When a robot's turning column overruns its range, a steel ram slides along a pocket in the cast iron base. We need the sacrificial piece that stops it, one for each direction, so 1,600 a year. Measured from the pocket's solid end wall, the ram's flat face is 45 mm away at first contact and may come at most 33 mm closer. That face is 35 mm wide and reaches from the pocket floor to 31.5 mm above it. The pocket is 44 mm wide, centred on the ram, and 32 mm deep under a steel cover. Sealant holds the piece on the pocket's floor, in line with the ram.

The drive can lean on the piece with 13 kN any number of times without leaving a mark. In a full-speed crash it must absorb 1,270 J, and the force should stay under 50 kN to spare the casting. It is thrown away afterwards, so it has to be cheap. Some condensate gets in.

Energy over a short stroke, with a ceiling on force, calls for something that folds at a steady load. A solid 25 mm bar of the same steel would only yield at 491 mm² × 235 MPa = 115 kN, far over the limit.

A tube pushed along its axis does better. At 25 mm outside and 21 mm bore it has 144.5 mm² of steel. The drive's 13 kN makes 90 MPa, well below yield. If the folds average 45 kN, which means 311 MPa as the steel hardens, 1,270 J takes 28 mm of the 33 allowed. That average, and the first peak, need a drop test at the ram's full speed, 0.63 m/s. Struck that fast, mild steel yields at about 1.8 times its slow value, so the first peak comes to about 1.8 × 235 MPa × 144.5 mm² = 61 kN, and 235 MPa is the least this steel may have. With square ends, as drawn, the tube therefore misses the limit. One end must be bevelled, to start the first fold at a lower load, and the drop test must show that the peak then stays under 50 kN. The bevel must leave half the wall, 1 mm, flat: that is at least 69 mm², on which the drive's 13 kN makes 188 MPa, still below yield.

The length is 45 mm, so the tube fills the gap between wall and ram. At under twice its diameter it should fold rather than bow sideways. Lying on the floor, it has 9.5 mm on each side and 7 mm above for the folds, but none below. Folds in such a tube stand out about 4 mm all round, so they need 33 mm of height where the pocket has 32. They will lift the tube and rub on floor and cover, which can raise the force, so the drop test must be made in a copy of the pocket with its cover on.

Plain S235 seamless tube is ductile and cheap. It is bought normalised, so that its strength varies little, then sawn, deburred and zinc plated against condensate. Only the bevel needs machining.

CAD program (FreeCAD, mm):

```python
"""Crush tube. Drawn upright: the end at z = 0 meets the pocket's end wall, and in the pocket the tube lies on its side."""

import FreeCAD as App
import Part
from FreeCAD import Vector

CRUSH_TUBE = (25, 21, 45)


def tube(d, bore, length):
    return Part.makeCylinder(d / 2, length).cut(Part.makeCylinder(bore / 2, length))


crush_tube = tube(*CRUSH_TUBE)

result = crush_tube
Part.show(result)
```
